At the rear of a wire can lane, 178 mm long cans drop from an upper to a lower level, and this piece ties the lane's side rails together there and guides the ends of the falling cans. The rails are 5 mm wires with outer faces 98.5 mm and inner faces 93.5 mm from the lane's centre line; above the lowest rail's axis the others cross this place at 40, 198, 250 and 338 mm, the one at 198 mm climbing rearwards at 28°. The next lane begins 106 mm from the centre line, the piece carries about 40 N of the cans' weight, and 40,000 are needed a year for stores that are wiped damp.

The piece must stand outside the rails to be welded to them, yet touch the cans between two of them. A hairpin of 5 mm S355 wire does both, and leaves 2.5 mm to the lane's border.

Its two legs are 31 mm apart and joined by a half circle at the top, so no wire end points upwards. Strength is no issue: each leg takes 20 N from rails whose axis lies 5 mm beside its own, which bends it with 100 N·mm, or 8 MPa. With 1 MPa of direct load that makes about 9 MPa, against a yield point of 355 MPa.

Between the rails at 198 and 250 mm a can's end could swing outwards as it falls. There each leg kinks inwards, from 213 to 245 mm high. After bending, the kink comes in 4.6 mm, which puts its face 93.9 mm from the centre line, 0.4 mm behind the rails' faces. It closes the gap without narrowing the lane. The legs are straight again at the rails below and above the kink, and the half circle crosses the top rail in the same plane, so the welds are plain crossings.

CAD program (CadQuery, mm):

```python
"""Rear upright.

Z = 0 is the lowest rail's axis. X = 0 is the axis of the straight legs, 101 mm
from the lane's centre line, and +X points into the lane.
"""

import math

import cadquery as cq

WIRE_D = 5
BEND_R = 7.5
UPRIGHT_W = 31
UPRIGHT_H = 344.5
UPRIGHT_TAIL = 2
KINK_Z, KINK_HALF, KINK_IN = 229, 16, 5
WIRE_EDGE = 0.5  # chamfer on the free ends of wires


def leg_path(kink):
    """One leg's centre line, with the kink's corners rounded to BEND_R."""
    r = UPRIGHT_W / 2
    angle = math.atan2(kink, KINK_HALF)
    s, c = math.sin(angle), math.cos(angle)
    t_end = BEND_R * math.tan(angle / 2)  # corner to tangent point, ends of the kink
    t_mid = BEND_R * math.tan(angle)  # the same at the kink's tip
    low, high = KINK_Z - KINK_HALF, KINK_Z + KINK_HALF
    return (
        cq.Workplane("XZ", origin=(0, -r, 0))
        .moveTo(0, -UPRIGHT_TAIL)
        .lineTo(0, low - t_end)
        .tangentArcPoint((t_end * s, low + t_end * c), relative=False)
        .lineTo(kink - t_mid * s, KINK_Z - t_mid * c)
        .tangentArcPoint((kink - t_mid * s, KINK_Z + t_mid * c), relative=False)
        .lineTo(t_end * s, high - t_end * c)
        .tangentArcPoint((0, high + t_end), relative=False)
        .lineTo(0, UPRIGHT_H - r)
    )


r = UPRIGHT_W / 2
d = WIRE_D

leg = (
    cq.Workplane("XY", origin=(0, -r, -UPRIGHT_TAIL))
    .circle(d / 2)
    .sweep(leg_path(KINK_IN))
    .faces("<Z")
    .edges()
    .chamfer(WIRE_EDGE)
)

# half-round bow joining the legs at the top
bow = (
    cq.Workplane("XY", origin=(0, -r, UPRIGHT_H - r))
    .circle(d / 2)
    .revolve(180, (0, r, 0), (-1, r, 0))
)

result = bow.union(leg).union(leg.mirror("XZ"))
```
